- Closes the right side of a hand-pushed carriage and carries the handle that moves it along two rails.
- Datum: the underside of the carriage's steel top plate, at the middle of its right edge. The plate is 316 mm long in the direction of travel.
- A bow handle goes on the outside, with two M6 screws 160 mm apart, centred lengthwise and 62 mm below the datum.
- A bronze slide lies inside, with its outer side 8.5 mm in from the plate's edge.
- The rail's foot passes underneath. Its top is 83 mm below the datum, and it reaches to 7 mm inside the plate's edge.
- Helpers push with up to 320 N, and may also pull sideways.
- Yearly need: one.

The handle sets the depth and the rail's foot limits it. I make the cheek 78 mm deep, which leaves 16 mm below the handle's screws and 5 mm above the foot. It runs the full 316 mm of the carriage.

It is 8 mm S235 plate, laser-cut and welded under the top plate, flush with its edge. That thickness gives the M6 screws 8 mm of thread, so no loose nuts are needed behind the cheek.

A sideways pull of 320 N at 62 mm bends the top with 19,800 / (316 × 8²/6) = 6 MPa, so thread length decides the thickness rather than strength. The edges are broken by 0.3 mm, since hands work beside them.

A square top edge would leave no place for the weld. The slide is only 0.5 mm from the cheek's inner face, so no fillet fits there, and the outer face is flush with the plate's edge. The top edge therefore has a 5 mm × 45° bevel on the outside, to be filled with weld and ground flush. The same pull bends this weld, 5 mm deep, with 19,800 / (316 × 5²/6) = 15 MPa.

The model, in build123d:

```python
"""Right cheek, drawn lying flat: X runs along the travel, Y up and Z outward.

The brief's datum is at (-50, 730, 8).
"""

from functools import cache
from build123d import *

INDEX_Y = -115
INDEX_Z = 669
PLUNGER_D = 20
CARRIAGE_Y = -50
CARRIAGE_L = 316
CARRIAGE_TOP = 742
CARRIAGE_T = 12
CHEEK_T = 8
CHEEK_Z = 652
PULL_Z = 668
PULL_SPAN = 160
CLAMP_YS = (-172, -62)
CLAMP_Z = 709
Z = Vector(0, 0, 1)
EDGE_BREAK = 0.3  # on cut edges that a hand can reach
WELD_BEVEL = 5  # along the top edge's outside, filled with weld and ground flush
CUT = Mode.SUBTRACT
G4, G2 = 13.16, 20.96  # ISO 228 G1/4 and G1/2
PITCH = {3: 0.5, 4: 0.7, 5: 0.8, 6: 1, 8: 1.25, 10: 1.5, 12: 1.75, 16: 2, 20: 1.5, 30: 1.5, 60: 2, G4: 1.337, G2: 1.814}


def facing(point, way, x=None):
    """A place whose +Z points the given way."""
    return Plane(origin=point, x_dir=x, z_dir=way).location


def seats(points, way, frame=Location()):
    return [frame * facing(p, way) for p in points]


def block(xs, ys, zs, mode=Mode.ADD):
    with Locations((sum(xs) / 2, sum(ys) / 2, sum(zs) / 2)):
        Box(*(abs(b - a) for a, b in (xs, ys, zs)), mode=mode)


def span(size):
    return -size / 2, size / 2


def break_edges():
    """Breaks the edges of both sides of a flat piece."""
    levels = edges().group_by(Axis.Z)
    chamfer(levels[0] + levels[-1], EDGE_BREAK)


def bore(points, way, *profile):
    """Cuts a hole of the profile (radius, depth) at each point."""
    rim = Wire.make_polygon([(0, 0, 0), *((r, 0, depth) for r, depth in profile), *([(0, 0, profile[-1][1])] if profile[-1][0] else [])])
    with Locations(*seats(points, way)):
        add(Solid.revolve(Face(rim), 360, Axis.Z), mode=CUT)


def drill(d, points, way, depth, blind=False):
    bore(points, way, (d / 2, 0), (d / 2, depth), *[(0, depth + 0.3 * d)] * blind)


def tap(size, points, way, depth, through=False):
    core, pilot = round((size - PITCH[size]) * 20) / 40, depth + 3 * PITCH[size]
    bore(points, way, (size / 2, 0), (size / 2, depth), *([] if through else [(core, depth), (core, pilot), (0, pilot + 0.6 * core)]))


CARRIAGE_UNDER = CARRIAGE_TOP - CARRIAGE_T


def carriage_cheek(left):
    with BuildPart() as cheek:
        block((CARRIAGE_Y - CARRIAGE_L / 2, CARRIAGE_Y + CARRIAGE_L / 2), (CHEEK_Z, CARRIAGE_UNDER), (0, CHEEK_T))
        break_edges()
        if left:
            drill(12.5, [(y, CLAMP_Z, 0) for y in CLAMP_YS], Z, CHEEK_T)
            drill(PLUNGER_D + 1, [(INDEX_Y, INDEX_Z, 0)], Z, CHEEK_T)
        else:
            tap(6, [(CARRIAGE_Y + y, PULL_Z, 0) for y in span(PULL_SPAN)], Z, CHEEK_T, through=True)
            with Locations(Pos(CARRIAGE_Y, CARRIAGE_UNDER - WELD_BEVEL, CHEEK_T) * Rot(45, 0, 0)):
                block(span(2 * CARRIAGE_L), (0, 2 * WELD_BEVEL), span(4 * WELD_BEVEL), CUT)
    return cheek.part


@cache
def make_right_cheek():
    return carriage_cheek(False)


result = make_right_cheek()
```
